This leg hangs on the inboard side of a rover's middle wheel and holds the fixed cup that the wheel and its motor sit on. From the axle's centre: the fork's bridge is 42 mm wide, with M5 threads at ±7 mm and 5 mm dowels at ±16 mm, 112 mm up. The cup has a 54 mm flange and four M4 threads on a 46 mm circle. A guard on the leg's other face has a 36.95 mm spigot that reaches through the leg into the cup's 37 mm bore. A cable clip with a 16 mm square base is glued on 88 mm up.

The wheel loads the cup with up to 320 N, 43.5 mm out from the leg, together with 100 N inboard. The ground is 87.5 mm below the axle, and stones pass under, so keep the low end short. Two a year.

The cup's load sits well out from the leg, so the leg is bent: 320 N x 47.5 mm, out from the middle of the plate, is 15.2 N m at the axle, and the inboard push eases that higher up. In 8 mm plate with 24 mm of metal beside the window, 15.2 N m is 59 MPa. 7075 bears about 500, which leaves room for knocks from stones.

Round the axle the 42 mm leg swells to a 56 mm disc, just enough to back the cup's flange, with 10 mm blends. The disc is also the lowest point, 28 mm below the axle, and leaves 59 mm over the ground.

The 37 mm bore lets the guard's spigot line up leg and cup, so the M4 holes can be plain clearance holes. There is only one window, from 45 to 67 mm up; above it the plate stays whole for the clip. It is milled from plate.

CAD program (CadQuery, mm):

```python
"""Middle inner leg. It lies flat: the axle's centre is the origin, +y is up, and the face towards cup and bridge is at z = 0."""

import cadquery as cq

CLEAR = {2: 2.4, 2.5: 2.9, 3: 3.4, 4: 4.5, 5: 5.5, 6: 6.6, 8: 9.0}  # ISO 273 medium
LEAD_IN = 0.5
DOWEL_SLIDE = 5.02
LEG_W = 42
LEG_T = 8
LEG_FOOT = 18
LEG_RAIL = 12
LEG_WINDOW = 28
BRIDGE_T, BRIDGE_SCREW_X, BRIDGE_DOWEL_X = 10, 7, 16
MIDDLE_TOP = 117
CUP_BORE = 37
CUP_FLANGE_D = 54
CUP_PCD = 46

# The plate: a straight leg that grows out of a disc behind the cup's flange
leg = (
    cq.Workplane("XY")
    .box(LEG_W, MIDDLE_TOP + LEG_FOOT, LEG_T, centered=(True, False, False))
    .translate((0, -LEG_FOOT, 0))
    .union(cq.Workplane("XY").circle(CUP_FLANGE_D / 2 + 1).extrude(LEG_T))
)
# The corners at which the outline turns inward
leg = (
    leg.edges("|Z")
    .edges(cq.selectors.BoxSelector((-LEG_W / 2 - 1, 10, -1), (LEG_W / 2 + 1, 30, LEG_T + 1)))
    .fillet(10)
)

# The triangular window
side, y = LEG_W / 2 - LEG_RAIL, 56
window = (
    cq.Workplane("XY")
    .polyline([(side, y - LEG_WINDOW / 2), (side, y + LEG_WINDOW / 2), (-side * 1.3, y)])
    .close()
    .extrude(LEG_T)
    .edges("|Z")
    .fillet(3.5)
)
leg = leg.cut(window)

# The holes for the bridge's screws and dowels, the cup and the cup's screws
bridge_y = MIDDLE_TOP - BRIDGE_T / 2
leg = (
    leg.faces(">Z")
    .workplane(origin=(0, 0, 0))
    .pushPoints([(s * BRIDGE_SCREW_X, bridge_y) for s in (-1, 1)])
    .hole(CLEAR[5])
    .pushPoints([(s * BRIDGE_DOWEL_X, bridge_y) for s in (-1, 1)])
    .hole(DOWEL_SLIDE)
    .pushPoints([(0, 0)])
    .hole(CUP_BORE)
    .polarArray(CUP_PCD / 2, 45, 360, 4)
    .hole(CLEAR[4])
)

# Lead-ins of the dowel holes and the cup's bore
result = (
    leg.faces("<Z")
    .edges("%CIRCLE")
    .filter(lambda e: any(abs(e.radius() - d / 2) < 0.01 for d in (DOWEL_SLIDE, CUP_BORE)))
    .chamfer(LEAD_IN)
)
```
